Two long members carry the overhead guard of an underwater crawler. Each runs between a front bar and a rear bar, 41.3 mm square, whose facing sides are 935.7 mm apart. Taking the front bar's rear side as datum, the member rests on posts of the same section centred at 331 and 656 mm, where side ribs and the legs of overhead bridges also meet it, as do a cross plate, 70 x 6.35 mm, at the front post and a cross tie at the rear one. A knock of 1 kN on the front bar may fall on one member alone. A camera, a lamp and a sonar mast stand on the same bar, so the guard mustn't take a set. It lives in fresh water and is welded together; make 100 a year.

The overhang ahead of the front post settles the section. From the bar's centre to the post's face is 331 mm, so 1 kN gives 331,000 N mm. Square tube of 41.3 x 3 mm has a modulus of 5,170 mm3, and the stress is 64 MPa. Annealed 304 yields at 205, which leaves room for the weld and for a harder knock.

The same section as the bars and posts makes every joint flush, with full-width faces to weld.

The ends are sawn square at 935.7 mm, since both meet flat sides. No mitres or holes are needed: posts, ribs and bars are all welded on the outside. That leaves one saw cut at each end and a piece that fits either side of the machine.

The part in build123d (millimetres):

```python
"""Spine."""

from functools import cache
from math import cos, radians, sin
from build123d import *

TUBE, TUBE_WALL = 41.275, 3
CLEAR = {3: 3.4, 4: 4.5, 5: 5.5, 6: 6.6, 8: 9, 10: 11, 12: 13.5, 16: 17}
NOSE_Y = -567
TAIL_Y = 410
SPINE = TAIL_Y - NOSE_Y - TUBE
ON = (Align.CENTER, Align.CENTER, Align.MIN)
CUT = Mode.SUBTRACT


def polar(r, angle):
    return r * cos(radians(angle)), r * sin(radians(angle))


def rod(d, start, end, mode=Mode.ADD):
    with Locations((0, 0, start)):
        Cylinder(d / 2, end - start, align=ON, mode=mode)


def tube(length, start=0, end=0, size=TUBE, wall=TUBE_WALL, stands=()):
    """Square tube along x with mitred ends. At each stand: a screw hole above, and a hole for its head below."""
    with BuildPart() as part:
        with BuildSketch(Plane.YZ.offset(-size)):
            RectangleRounded(size, size, 1.5 * wall)
            RectangleRounded(size - 2 * wall, size - 2 * wall, 0.5 * wall, mode=CUT)
        extrude(amount=length + 2 * size)
        split(bisect_by=Plane((0, 0, 0), z_dir=polar(1, -start)), keep=Keep.TOP)
        split(bisect_by=Plane((length, 0, 0), z_dir=polar(1, -end)), keep=Keep.BOTTOM)
        for x in stands:
            with Locations((x, 0, 0)):
                rod(CLEAR[6], 0, size, CUT)
                rod(12, -size, 0, CUT)
    return part.part


@cache
def make_spine():
    return tube(SPINE)


result = make_spine()
```
